When a ball screw is lined up with its rails, the gap between its lower bearing block and the column comes out differently on every machine. It has to be filled on each side.

- Gap: 0.5 to 1.5 mm, measured at assembly, to be met within 0.05 mm.
- The block is 40 mm high. On each side two M8 screws, one above the other, 10 and 30 mm above its lower edge, pass through the gap.
- The screws are already in, loose, when the gap is known. They stay in.
- The flat faces overlap from 14 mm inside the screws' line to 8 mm outside it. Another 20 mm outside that is free for a flat piece; from 4 mm on, a guide block passes 6 mm off the column's face.
- The screws clamp it with roughly 30 kN. A pin under the block carries the downward load.
- It must come out again by hand for service, after years in a greasy, dusty column.
- 240 fitted a year, in mixed thicknesses.

Since the screws stay in, the shim has to slide over them. It is a fork: 24 mm wide, with a 9 mm slot open at the bottom that passes both M8 screws. The slot's closed end stops on the upper screw, so the shim finds its own height.

It is 52 mm long, so 12 mm stand above the block as a tab to push by. A plain tab couldn't be pulled: it lies flat on the column, whose face runs on above the block, and neither fingers nor pliers get behind it. So the tab has a 6 mm hole on its middle line, 46 mm above the shim's lower edge, for a hook or the tip of a screwdriver. The same laser cut makes it.

Thickness comes from the sheet. One cutting outline serves a set from 0.5 to 1.5 mm in steps of 0.05, with 1 mm as the middle. The nearest step can be 0.025 mm off the gap, which leaves 0.025 mm for the sheet's own error. Ordinary stainless sheet isn't held that closely, so it has to be precision-rolled strip, and each piece is checked with a micrometer before it goes in. Laser cutting suits that, as each thickness is wanted in small numbers and a change needs no tool.

Stainless steel, because a rusted shim would change thickness and stick. About 500 mm² are clamped, so 30 kN presses on them with 60 N/mm². Burrs would falsify the gap, so the cut pieces are tumbled.

CAD program (build123d, mm):

```python
"""Tail shim."""

from functools import cache
from build123d import *

CLEARANCE = {3: 3.4, 4: 4.5, 5: 5.5, 6: 6.6, 8: 9, 10: 11, 12: 13.5}  # ISO 273 medium


def both(half, middle=0):
    return middle - half, middle + half


TAIL_BLOCK_H = 40
SHIM_T, SHIM_W, SHIM_TAB, SHIM_HOLE = 1, 24, 12, 6
TAIL_SCREW_ZS = both(10, TAIL_BLOCK_H / 2)


@cache
def make_tail_shim():
    """It slides down over both screws; its tab stands above the block, with a hole to draw it out by."""
    with BuildPart() as shim:
        with BuildSketch():
            RectangleRounded(SHIM_W, TAIL_BLOCK_H + SHIM_TAB, 2, align=(Align.CENTER, Align.MIN))
            SlotCenterToCenter(2 * TAIL_SCREW_ZS[1], CLEARANCE[8], rotation=90, mode=Mode.SUBTRACT)
            with Locations((0, TAIL_BLOCK_H + SHIM_TAB / 2)):  # for a hook or a screwdriver
                Circle(SHIM_HOLE / 2, mode=Mode.SUBTRACT)
        extrude(amount=SHIM_T)
    return shim.part


result = make_tail_shim()
```
